The robot's right cabinet bay needs a top-hinged door that one person opens with one hand. Datum: the middle of the hinge line; x outward, y forward, z up. Hinge line and creases rise 2 degrees rearward.

The covers ahead and behind begin at y ±646, and the door must lie flush with them. Their outer faces run through (x, z) = (40, −5), (205, −203), (205, −803) and (15, −989). The roof, which carries the hinges' fixed leaves, ends at x −2, z −5.

- Two hinges at y ±385, each with two M5 screws, 36 apart, 20 mm outside the line.
- A latch with a 22 mm barrel at y 0, z −735.
- Two M18 sensors, level, at y 289 and −461, z −633.

Two 200 N gas struts push on stiffeners that are welded inside. Weight at most 12 kg without them. Weather, mud, pressure washing. 30 a year.

The section is all flat faces, so the door can be one folded sheet: 5052-H32 aluminium, 2.5 mm, laser cut, bent three times at 4 mm inside radius and powder coated. It weighs about 10 kg; the same sheet in steel would weigh about 30.

It is 1,280 mm long, which leaves a 6 mm seam to the cover at each end. Both ends of the three lower faces are folded in by 22 mm. These lips stiffen the long free edges and hide the cut metal. They stop short of the creases, so neighbouring lips don't collide.

The holes are cut with the blank: 5.5 mm for the hinge screws, 22.5 for the latch and 18.5 for the sensors. The weldable alloy also takes the struts' stiffeners without rivets through the face.

CAD program (build123d, mm):

```python
"""Right door. The axes run as in the brief, but the origin lies on the ground midway between the two side doors: the middle of the hinge line is at (820, 0, 1473)."""

from math import cos, radians, sin, tan
from build123d import *

X, Y, Z = Vector(1, 0, 0), Vector(0, 1, 0), Vector(0, 0, 1)
CLEAR = {3: 3.4, 4: 4.5, 5: 5.5, 6: 6.6, 8: 9, 10: 11, 12: 13.5, 14: 15.5, 16: 17.5, 20: 21}
WEDGE = 2  # roof and creases rise toward the tail
ROOF_Z = 1468
ROOF_X = 820
ROOF = Plane((0, 0, ROOF_Z), x_dir=X, z_dir=(0, sin(radians(WEDGE)), cos(radians(WEDGE))))
DOOR_X = 1025
DOOR_Y = 640
GAP = 2
DOOR_SECTION = [(ROOF_X + GAP, 0), (860, 0), (DOOR_X, -198), (DOOR_X, -798), (835, -984)]  # x, and height over the roof plane
PANEL_T, PANEL_R, LIP = 2.5, 4, 22  # sheet thickness, inside bend radius and depth of the lips
SENSOR_Z = 840
DOOR_SENSORS_Y = (289, -461)
SENSOR_HOLE = 18.5
HINGE_RISE, HINGE_HOLE_U, HINGE_HOLE_W = 5, 20, 18
DOOR_HINGES = (-385, 385)
DOOR_LATCH_Z = 738
LATCH_HOLE = 22.5


def strip(points, t, r):
    """The section of a folded sheet: one face runs along points, the metal lies to their left, r is the inside radius of each bend."""
    points = [Vector(p) for p in points]
    ways = [(b - a).normalized() for a, b in zip(points, points[1:])]
    edges, ends = [], []
    for depth in (0, t):
        last = first = points[0] + Z.cross(ways[0]) * depth
        for corner, u, v, inside in zip(points[1:], ways, ways[1:], r if isinstance(r, tuple) else [r] * len(points)):
            turn = 1 if u.cross(v).Z > 0 else -1
            radius = inside + t if turn > 0 else inside
            centre = corner - u * radius * tan(radians(u.get_angle(v)) / 2) + Z.cross(u) * turn * radius
            a, m, b = (centre - Z.cross(w).normalized() * (turn * radius - depth) for w in (u, u + v, v))
            edges += [Edge.make_line(last, a), Edge.make_three_point_arc(a, m, b)]
            last = b
        ends.append((first, points[-1] + Z.cross(ways[-1]) * depth))
        edges.append(Edge.make_line(last, ends[-1][1]))
    return Face(Wire(edges + [Edge.make_line(a, b) for a, b in zip(*ends)]))


def lip(a, b, out, fold, height, t, r):
    """Folds the sheet's edge from a to b square toward fold, with a relief at each end; a and b lie on the outer face, out points off the sheet."""
    a, b, fold = Vector(a), Vector(b), Vector(fold).normalized()
    along = (b - a).normalized()
    out = along.cross(fold) * (1 if along.cross(fold).dot(Vector(out)) > 0 else -1)
    plane = Plane(a if out.cross(fold).dot(along) > 0 else b, x_dir=out, z_dir=out.cross(fold))
    length, root = (b - a).length, r + 2 * t
    add(plane * Solid.make_box(root + 5, t + 2, length + 2 * t, Plane((-root, -1, -t))), mode=Mode.SUBTRACT)
    extrude(plane * strip([(-root - 1, 0), (0, 0), (0, height)], t, r), length, dir=plane.z_dir)


def frame_at(at, z=Z, x=None):
    return Location(Plane(Vector(at), x_dir=x, z_dir=z))


def point(place, *local):
    return Plane(place).from_local_coords(Vector(*local))


def roof_z(y, below=0):
    return ROOF_Z - y * tan(radians(WEDGE)) - below / cos(radians(WEDGE))


def facet(a, b, c, inside):
    """The plane through three points, facing away from inside."""
    a = Vector(a)
    normal = (Vector(b) - a).cross(Vector(c) - a).normalized()
    return Plane(a, z_dir=normal if normal.dot(Vector(inside) - a) < 0 else -normal)


def meet(p, q, r):
    """The corner of three planes."""
    a, b, c = p.z_dir, q.z_dir, r.z_dir
    return (b.cross(c) * a.dot(p.origin) + c.cross(a) * b.dot(q.origin) + a.cross(b) * c.dot(r.origin)) / a.dot(b.cross(c))


def on_facet(plane, x=None, y=None, z=None):
    """The place on a facet with two given coordinates: Z points out, X is level."""
    at = meet(plane, *(Plane(axis * v, z_dir=axis) for axis, v in ((X, x), (Y, y), (Z, z)) if v is not None))
    return frame_at(at, plane.z_dir, Z.cross(plane.z_dir))


def space(x0, x1, y0=-2400, y1=1800, z0=-300, z1=1800):
    return Solid.make_box(x1 - x0, y1 - y0, z1 - z0, Plane((x0, y0, z0)))


def drill_at(d, places, depth):
    """Holes through a cover at places on its outer face."""
    add([Solid.make_cylinder(d / 2, depth + 2, Plane(point(p, 0, 0, 1), z_dir=-Plane(p).z_dir)) for p in places], mode=Mode.SUBTRACT)


def door_point(k, y):
    """Corner k of the door's section at y."""
    x, height = DOOR_SECTION[k]
    return Vector(x, y, roof_z(y, -height))


def door_facet(k):
    return facet(door_point(k, 0), door_point(k, 100), door_point(k + 1, 0), (0, 0, 900))


def lid_frame(at, out):
    """A lid's frame on its hinge line: X runs out over the lid, Y up from the roof, and it opens about Z."""
    return frame_at(ROOF.from_local_coords((*at, HINGE_RISE)), out.cross(ROOF.z_dir), out)


DOOR_FRAME = lid_frame((ROOF_X, 0), X)
DOOR_LATCH = on_facet(door_facet(2), y=0, z=DOOR_LATCH_Z)
DOOR_SENSORS = [on_facet(door_facet(2), y=y, z=SENSOR_Z) for y in DOOR_SENSORS_Y]


def hinge_holes(frame, hinges, leaf):
    """Screw places on the sheet under the moving (1) or fixed (-1) leaves."""
    return [frame_at(point(frame, leaf * HINGE_HOLE_U, -HINGE_RISE, w + dw), ROOF.z_dir) for w in hinges for dw in (-HINGE_HOLE_W, HINGE_HOLE_W)]


with BuildPart() as part:
    section = Plane(ROOF.origin, x_dir=X, z_dir=-ROOF.y_dir) * strip(DOOR_SECTION[::-1], PANEL_T, PANEL_R)
    extrude(section, DOOR_Y + 50, both=True)
    add(space(0, 1200, -DOOR_Y, DOOR_Y), mode=Mode.INTERSECT)
    for k in (1, 2, 3):
        for end in (-1, 1):
            a, b = door_point(k, end * DOOR_Y), door_point(k + 1, end * DOOR_Y)
            clear = (b - a).normalized() * (LIP - 6)
            lip(a + clear, b - clear, Y * end, -door_facet(k).z_dir, LIP, PANEL_T, PANEL_R)
    drill_at(CLEAR[5], hinge_holes(DOOR_FRAME, DOOR_HINGES, 1), PANEL_T)
    drill_at(SENSOR_HOLE, DOOR_SENSORS, PANEL_T)
    drill_at(LATCH_HOLE, [DOOR_LATCH], PANEL_T)

result = part.part
```
